On a crate elevator, a guide bar on each side keeps the loaded carriage from swaying inward. This part holds the bar out from the ramp's central frame.

- From the frame's flat side wall to the bar's inner face: 53 mm.
- The carriage may press inward with 110 N, up to 75 mm along the ramp from this part's axis.
- On the left, the end bracket of a cable chain, 17 mm wide, stands on the upper face. Its two 2.9 mm tapping screws lie 15 mm out from the frame, 10 mm apart along the ramp and centred on this part.
- One piece must serve both sides.
- Rain and juice must not stay inside it.
- 40 a year.

A short piece of square tube does this best: flat ends to weld, a flat top for the bracket, and stiffness against push and twist. I choose S235, 25 × 25 × 2 mm, sawn square to 53 mm.

Strength doesn't decide it. 110 N at 75 mm is 8 Nm, which over 1,308 mm³ gives 6 MPa. The 25 mm width is set by the bracket, whose two screws need flat wall around them, and the 2 mm wall gives those screws some thread.

Two 2.3 mm pilot holes lie 15 mm from the frame's end, 5 mm to either side of the middle. On the left they face up and take the screws. Water creeps down a bare tapping screw's thread, and this tube has no drain, so the screws go in with thread sealant. Turned round for the right side, the same piece has them underneath, where they drain it. So one drawing and one drilling set-up serve both. It is welded all round at both ends, to the frame and to the bar, which close it, and coated with the ramp.

CAD program (FreeCAD, mm):

```python
"""Outrigger. z = 0 is its end at the frame, and x runs along the ramp; the drilled face, at -y, is the upper one on the left and the lower one on the right."""

import FreeCAD as App
import Part
from FreeCAD import Vector

LATTICE_W = 170
OUTRIGGER = (25, 25, 2)
OUTRIGGER_AT = (-328, 10)
OUTRIGGER_X = 138
LEAD_X = 100
ENERGY_H = 15
ENERGY_SCREWS = (16, 26)
ENERGY_PILOT = 2.3
FIXED_END = (OUTRIGGER_AT[0] - sum(ENERGY_SCREWS) / 2, OUTRIGGER_AT[1] + (OUTRIGGER[1] + ENERGY_H) / 2)  # on the left outrigger, near the middle of the travel


def drill(shape, d, depth, way, *places):
    """Holes from each place, against way."""
    return shape.cut([Part.makeCylinder(d / 2, depth, place, way * -1) for place in places])


def rounded_bar(w, h, length, radius):
    """Bar along z, centred on the axis, with its long edges rounded."""
    bar = Part.makeBox(w, h, length, Vector(-w / 2, -h / 2, 0))
    long_edges = [e for e in bar.Edges if abs(e.CenterOfMass.z - length / 2) < 1e-6]
    return bar.makeFillet(radius, long_edges)


def tube(size, length):
    """Rectangular hollow section (w, h, wall), along z."""
    w, h, wall = size
    outer = rounded_bar(w, h, length, 1.5 * wall)
    inner = rounded_bar(w - 2 * wall, h - 2 * wall, length, 0.5 * wall)
    return outer.cut(inner)


FORE = Vector(0, -1, 0)


def make_outrigger():
    outrigger = tube(OUTRIGGER, OUTRIGGER_X - LATTICE_W / 2)
    # For the energy chain's fixed end; on the right they face down, and drain the tube
    return drill(outrigger, ENERGY_PILOT, OUTRIGGER[2], FORE, *[Vector(FIXED_END[0] + y - OUTRIGGER_AT[0], -OUTRIGGER[1] / 2, LEAD_X - LATTICE_W / 2) for y in ENERGY_SCREWS])


result = make_outrigger()
Part.show(result)
```
